An inductive switch rides up and down on a cutter's lifting slide. This fixed target tells it that the slide is near the top.

- Datum: the fixed plate's front face, the plane of the switch's sensing face (which looks right), and the height of the switch's eye when it must trip.
- The eye passes 17.5 mm before the plate. The switch body is 8 mm wide.
- A ledge for cable plugs rides with the slide and passes in front of the flag. Its rear edge is 24 mm before the plate.
- Sensing gap: 1 to 1.5 mm, with the range quoted on mild steel.
- The signal must hold for the last 4 mm of travel above the trip height, and be off below it.
- The plate has two M3 threads, 10.8 mm right of the sensing plane, 3.5 and 11.5 mm above the trip height.
- No load but vibration; card dust, indoor air.
- Quantity: 400 a year.

Mild steel gives the switch its full quoted range, so the flag is laser-cut from 1.5 mm DC01, bent once and zinc-plated against rust.

One leg, 14 mm long, lies on the plate. The other stands 22 mm forwards with its face 1.3 mm from the switch. It reaches 4.5 mm past the eye and so covers the whole width of the switch body. The passing ledge clears it by 2 mm.

The flag is 15 mm high with its lower edge at the trip height. The eye rises only 4 mm further, so the signal can't drop out before the stop.

The holes are 3.4 mm, centred 9.5 mm from the bend's outer corner, which keeps the screw heads off the bend radius. They are plain holes, so the exact zero is set in the controller.

The part in FreeCAD (millimetres):

```python
"""Z flag. The plate's front face is y = 0, the trip height is z = 0, and the switch's sensing plane is x = -1.3."""

import math

import FreeCAD as App
import Part
from FreeCAD import Vector

CLEAR = {3: 3.4, 4: 4.5, 5: 5.5}
FLAG_T, FLAG_H, FLAG_LEGS, FLAG_SCREW_X, FLAG_SCREW_PITCH = 1.5, 15, (14, 22), 9.5, 8
UP = Vector(0, 0, 1)
FRONT = Vector(0, -1, 0)
SIDES = (-1, 1)

FLAG_HOLES = [Vector(FLAG_SCREW_X, -FLAG_T, (FLAG_H + s * FLAG_SCREW_PITCH) / 2) for s in SIDES]


def angle_section(a, b, t):
    """Sheet bent at a radius of its thickness: the outer corner at the origin, legs a along +x and b along -y."""
    r = 2 * t
    k = math.sqrt(0.5)
    outer = Part.Arc(Vector(0, -r, 0), Vector(r - r * k, -r + r * k, 0), Vector(r, 0, 0))
    inner = Part.Arc(Vector(t, -r, 0), Vector(r - t * k, -r + t * k, 0), Vector(r, -t, 0))
    edges = [
        outer.toShape(),
        Part.makeLine(Vector(r, 0, 0), Vector(a, 0, 0)),
        Part.makeLine(Vector(a, 0, 0), Vector(a, -t, 0)),
        Part.makeLine(Vector(a, -t, 0), Vector(r, -t, 0)),
        inner.toShape(),
        Part.makeLine(Vector(t, -r, 0), Vector(t, -b, 0)),
        Part.makeLine(Vector(t, -b, 0), Vector(0, -b, 0)),
        Part.makeLine(Vector(0, -b, 0), Vector(0, -r, 0)),
    ]
    return Part.Face(Part.Wire(edges))


part = angle_section(*FLAG_LEGS, FLAG_T).extrude(UP * FLAG_H)
for point in FLAG_HOLES:
    part = part.cut(Part.makeCylinder(CLEAR[3] / 2, FLAG_T, point, FRONT * -1))

result = part
Part.show(result)
```
